- One link of a scissor lift stage. Two such arms cross at their middles and are pivoted at both ends.
- Pivots: three on one line, the outer two 82 mm apart and the third midway. All turn on 7.985 mm journals.
- Swing: from 17° to 74.5° above the horizontal.
- Room: the arm has a layer 10 mm thick. The next arm lies 0.5 mm away, behind a 14 mm thrust washer at the pivots. Some end pivots run 10 mm from a plate.
- Worst case, with the platform blocked near the top: 8 N·m of bending at the middle pivot, in the plane of swing, with 1.4 kN along the arm.
- Clean indoor air, greased joints.
- Quantity: 1,920 a year, all interchangeable.

The plate 10 mm from an end pivot limits the end radius. I use 9 mm, which leaves 1 mm and makes the arm 18 mm wide and 100 mm long with round ends.

The weakest section is at the middle hole, where 10 mm of the width remains. Bending gives 8,000 / 492 = 16 MPa and the axial load 1,400 / 100 = 14 MPa. Together that is 30 MPa, far below what 6061-T6 bears, so there is no need for steel.

The full 10 mm thickness is kept only round the three holes, where it gives the journals length and the washers a face. Between them each side is milled back 1 mm, to an 8 mm web, so neighbouring arms can't rub along their length.

The holes are reamed to 8 mm in one setting, because their spacing decides whether the platform stays level. The arm is symmetrical, so it fits any place either way round.

The model, in FreeCAD:

```python
"""Arm."""

import FreeCAD as App
import Part
from FreeCAD import Vector

ARM_L = 82  # between the end holes
PIVOT_D = 8
LEAD_IN = 0.3
EDGE = 0.5
ARM_W, ARM_T, ARM_WEB, LAND = 18, 10, 8, 6  # a land reaches LAND from each hole


def turned(profile):
    """A solid of revolution about z from (radius, z) corners."""
    points = [Vector(r, 0, z) for r, z in profile]
    face = Part.Face(Part.makePolygon(points + points[:1]))
    return face.revolve(Vector(0, 0, 0), Vector(0, 0, 1), 360)


def bore(d, depth, through=False):
    """Cutter for a fitting hole that runs down from z = 0, with a lead-in at each mouth."""
    r = d / 2
    far = [(r, LEAD_IN - depth), (r + LEAD_IN, -depth)] if through else [(r, -depth)]
    return turned([(0, 0), (r + LEAD_IN, 0), (r, -LEAD_IN), *far, (0, -depth)])


x, y, z = ARM_L / 2, ARM_W / 2, -ARM_T / 2
outline = Part.Wire([
    Part.LineSegment(Vector(-x, -y, z), Vector(x, -y, z)).toShape(),
    Part.Arc(Vector(x, -y, z), Vector(x + y, 0, z), Vector(x, y, z)).toShape(),
    Part.LineSegment(Vector(x, y, z), Vector(-x, y, z)).toShape(),
    Part.Arc(Vector(-x, y, z), Vector(-x - y, 0, z), Vector(-x, -y, z)).toShape(),
])
body = Part.Face(outline).extrude(Vector(0, 0, ARM_T))
body = body.makeChamfer(EDGE, [e for e in body.Edges if abs(e.CenterOfMass.z) > ARM_T / 4])

pocket_l = ARM_L / 2 - 2 * LAND
cutters = [
    Part.makeBox(
        pocket_l, ARM_W, ARM_T,
        Vector(x * ARM_L / 4 - pocket_l / 2, -ARM_W / 2, z * (ARM_WEB + ARM_T) / 2 - ARM_T / 2),
    )
    for x in (-1, 1) for z in (-1, 1)
]
body = body.cut(cutters)

pivot = bore(PIVOT_D, ARM_T, True)
body = body.cut([pivot.translated(Vector(k * ARM_L / 2, 0, ARM_T / 2)) for k in (-1, 0, 1)])

result = body.removeSplitter()
Part.show(result)
```
